When a farm drone is folded for transport, each front arm needs a rest that stops it from swinging out again. We need 40,000 a year, one for each side of the aircraft, preferably a single part.

Take the body beam's flat outer face and the lower of two M4 screws as datum. The screws stand 46 mm apart, one above the other, and project 12 mm from the face. A lip overhangs the face from 6 mm above the upper screw.

The folded arm is a 50 mm tube running roughly along the beam. At the screws its centre lies 105 mm out from the face and 45 mm below the lower screw, and it slopes 9° along its length. Its own weight pushes it outward with 2 N here. A person must be able to push it in and pull it out by hand, without tools. Expect mud, sun and fertiliser.

A catch that works by hand and needs no moving parts has to be springy, so I mould it in PA6-GF30 as one bracket.

A strap, 22 mm wide and 4 mm thick, takes both screws and ends just under the beam's lip. From its foot a finger reaches 127 mm out over the tube. A rib along its top keeps the finger stiff, so the strap below the lower screw does the bending.

A nose hangs under the finger's tip, on the outer side of the tube. Its rounded end lies about 6 mm below the tube's top. The tube lifts it by about 5 mm in passing. I estimate a hold of 2.4 to 4.5 N against the 2 N push; the low end leaves little margin and must be tested.

The nose tapers 9° both ways from its middle to suit the sloping tube. The part is therefore symmetrical and fits either side. The mould parts in that same middle plane.

CAD program (build123d, mm):

```python
"""Arm keeper. The finger under which a folded front arm is stowed. Its nose springs over the tube and keeps the arm from swinging out.
y points outward and z up; the beam's outer face lies at y = 173 and the lower screw at x = 0, z = 505."""

import math
from collections import namedtuple
from build123d import *

CUT = Mode.SUBTRACT
DRAFT = 1
RIB_DRAFT = 0.5
SIDES = (1, -1)
PITCH = {3: 0.5, 4: 0.7, 5: 0.8, 6: 1, 8: 1.25}
CLEAR = {3: 3.4, 4: 4.5, 5: 5.5, 6: 6.6, 8: 8.2}
Bore = namedtuple("Bore", "at along d depth kind", defaults=["drill"])  # kind: drill, flat, ream or tap


def sin(a):
    return math.sin(math.radians(a))


def tan(a):
    return math.tan(math.radians(a))


BEAM_Y = (148, 173)
CROSS_Z = (505, 551)


def anticlockwise(corners):
    return corners if sum(a[0] * b[1] - a[1] * b[0] for a, b in zip(corners, corners[1:] + corners[:1])) > 0 else corners[::-1]


def outline(corners, on=Plane.XY):
    """A sketch through corners (u, v) or (u, v, radius)."""
    corners, ends, edges = anticlockwise(corners), [], []
    points = [Vector(*c[:2]) for c in corners]
    for before, corner, after, c in zip(points[-1:] + points[:-1], points, points[1:] + points[:1], corners):
        back, ahead, radius = (before - corner).normalized(), (after - corner).normalized(), c[2] if len(c) > 2 else 0
        half = back.get_angle(ahead) / 2
        ends.append([corner + leg * (radius / tan(half)) for leg in (back, ahead)])
        if radius:
            edges.append(Edge.make_three_point_arc(ends[-1][0], corner + (back + ahead).normalized() * (radius / sin(half) - radius), ends[-1][1]))
    edges += [Edge.make_line(a[1], b[0]) for a, b in zip(ends, ends[1:] + ends[:1])]
    return on * Face(Wire(edges))


def inset(corners, by):
    """The outline moved inward; its radii follow."""
    corners, moved = anticlockwise(corners), []
    for a, b, c in zip(corners[-1:] + corners[:-1], corners, corners[1:] + corners[:1]):
        into, away = Vector(b[0] - a[0], b[1] - a[1]).normalized(), Vector(c[0] - b[0], c[1] - b[1]).normalized()
        step = Vector(-into.Y - away.Y, into.X + away.X) * (by / (1 + into.dot(away)))
        radius = max(b[2] - math.copysign(1, into.cross(away).Z) * by, min(b[2], 0.4)) if len(b) > 2 and b[2] else 0
        moved.append((b[0] + step.X, b[1] + step.Y, radius))
    return moved


def pad(corners, z0, z1, draft=DRAFT, on=Plane.XY, mode=Mode.ADD):
    """An extrusion that narrows from z0 toward z1."""
    foot = outline(corners, on.offset(z0))
    if draft:
        return loft([foot, outline(inset(corners, abs(z1 - z0) * tan(draft)), on.offset(z1))], ruled=True, mode=mode)
    return extrude(foot, abs(z1 - z0), dir=(on.z_dir * (z1 - z0)).normalized(), mode=mode)


def turned(profile, on=Plane.XY, mode=Mode.ADD):
    """A profile of (radius, height) revolved about the plane's normal."""
    return revolve(outline(profile, Plane(on.origin, on.x_dir, -on.y_dir)), Axis(on.origin, on.z_dir), mode=mode)


def drill(bores):
    """Drilled, flat-bottomed, reamed and tapped holes; threads are plain, at the major diameter."""
    tools = []
    for b in bores:
        r = b.d / 2
        if b.kind == "tap":
            core, end = r - PITCH[b.d] / 2, b.depth + 2 * PITCH[b.d]
            profile = [(r, b.depth), (core, b.depth), (core, end), (0, end + 0.6 * core)]
        else:
            profile = [(r, b.depth), (0, b.depth + 0.6 * r * (b.kind != "flat"))]
        tools.append(turned([(0, -0.5), (r, -0.5), *profile], Plane(b.at, z_dir=b.along), Mode.PRIVATE))
    add(tools, mode=CUT)


def cove(part, radius, where=lambda edge: True):
    """Rounds the sharp inside corners."""
    beside = {}
    for face in part.faces():
        for edge in face.edges():
            beside.setdefault(edge, []).append(face.normal_at(edge @ 0.5))
    fillet([e for e, n in beside.items() if n[0].get_angle(n[-1]) > 30 and n[0].cross(n[-1]).dot(e % 0.5) < 0 and where(e)], radius)


KEEPER_BORES = [Bore((0, BEAM_Y[1], z), (0, 1, 0), CLEAR[4], 5) for z in CROSS_Z]
KEEPER_T, KEEPER_Z = 4, 487
KEEPER_NOSE, FOLDED_SLOPE = [(280, 490), (298, 477, 2), (297, 493.5)], 9  # the nose's face slopes as the folded tube does
machined = True

y = BEAM_Y[1]
with BuildPart() as keeper:
    for s in SIDES:
        pad([(y, KEEPER_Z, 3), (272, KEEPER_Z, 60), (300, 493, 1), (299.5, 496.5, 1), (272, 490.5, 56), (y + KEEPER_T, 490.5, 1), (y + KEEPER_T, 556.5, 1), (y, 556.5)], 0, s * 11, RIB_DRAFT, Plane.YZ)
        pad([(y + 2, 489), (275, 489), (296, 495), (235, 499, 150), (y + 2, 499.5)], 0, s * 2, DRAFT, Plane.YZ)
    cove(keeper.part, 1.5)
    for s in SIDES:
        pad(KEEPER_NOSE, 0, s * 2, FOLDED_SLOPE, Plane.YZ)
    cove(keeper.part, 1, lambda edge: (edge @ 0.5).Y > KEEPER_NOSE[0][0] and (edge @ 0.5).Z < KEEPER_NOSE[-1][1])
    if machined:
        drill(KEEPER_BORES)

result = keeper.part
```
